In a hand-set regulator for nitrogen, a small stainless poppet closes against the supply. This part keeps the poppet straight and carries its spring. Heights are from the flat floor of the well that it stands in.

- Well: 9.0 mm bore, loaded from above.
- Poppet tail: 3.4 mm in diameter. Its end is 1.4 mm up when the valve is shut, and sinks 0.25 mm at each opening.
- Spring: 6.8 mm outside, 5.2 mm inside, 14 mm free, 4.1 N/mm. Its upper end is 17.4 mm up when the valve is shut, and it must then push with about 15 N.
- During assembly the spring is free and lifts the poppet. The tail must stay guided.
- Supply gas at up to 34 bar enters between 10 and 15 mm up. Leave that zone open.
- No grease, and no wear particles that could reach the seat. 0 to 52 °C.
- 1,500 a year.

The tail slides without grease, and steel on steel would gall and shed particles. The guide is therefore turned from PCTFE rod.

Its height of 7 mm sets the spring: 17.4 - 7 leaves 10.4 mm, so the spring is compressed by 3.6 mm and pushes with 3.6 × 4.1 = 15 N. The top also stays 3 mm below the gas entry.

On the free spring the poppet stands 3.6 mm higher, with its tail's end 5.0 mm up. That is still 2 mm inside the guide.

The bore is reamed to 3.5 mm, which gives the tail 0.1 mm of play. A 0.6 mm chamfer at the top leads the tail in. Its mouth is 4.7 mm wide, so the spring, 5.2 mm inside, still stands on the flat. The outside is 8.9 mm: the guide drops into the well, and the spring holds it down.

CAD program (build123d, mm):

```python
"""Poppet guide."""

from build123d import *

SLIP = 0.1
WELL_D = 9
GUIDE_H = 7
LEAD_IN = 0.6
TAIL_D = 3.5


def turned(*outline, mode=Mode.ADD, on=Plane.XY):
    """Revolves an outline of (diameter, height) about the plane's normal."""
    with BuildSketch(Plane(on.origin, on.x_dir, -on.y_dir)) as section:
        Polygon(*[(d / 2, z) for d, z in outline], align=None)
    revolve(section.sketch, Axis(on.origin, on.z_dir), mode=mode)


def ring(d, bore, low, high, mode=Mode.ADD):
    turned((bore, low), (d, low), (d, high), (bore, high), mode=mode)


def rims(d, *heights):
    """The round edges of that diameter at those heights."""
    circles = edges().filter_by(GeomType.CIRCLE)
    return [e for e in circles if abs(2 * e.radius - d) < 1e-3 and any(abs(e.arc_center.Z - z) < 1e-3 for z in heights)]


with BuildPart() as p:
    ring(WELL_D - SLIP, TAIL_D, 0, GUIDE_H)
    chamfer(rims(TAIL_D, GUIDE_H), LEAD_IN)

result = p.part
```
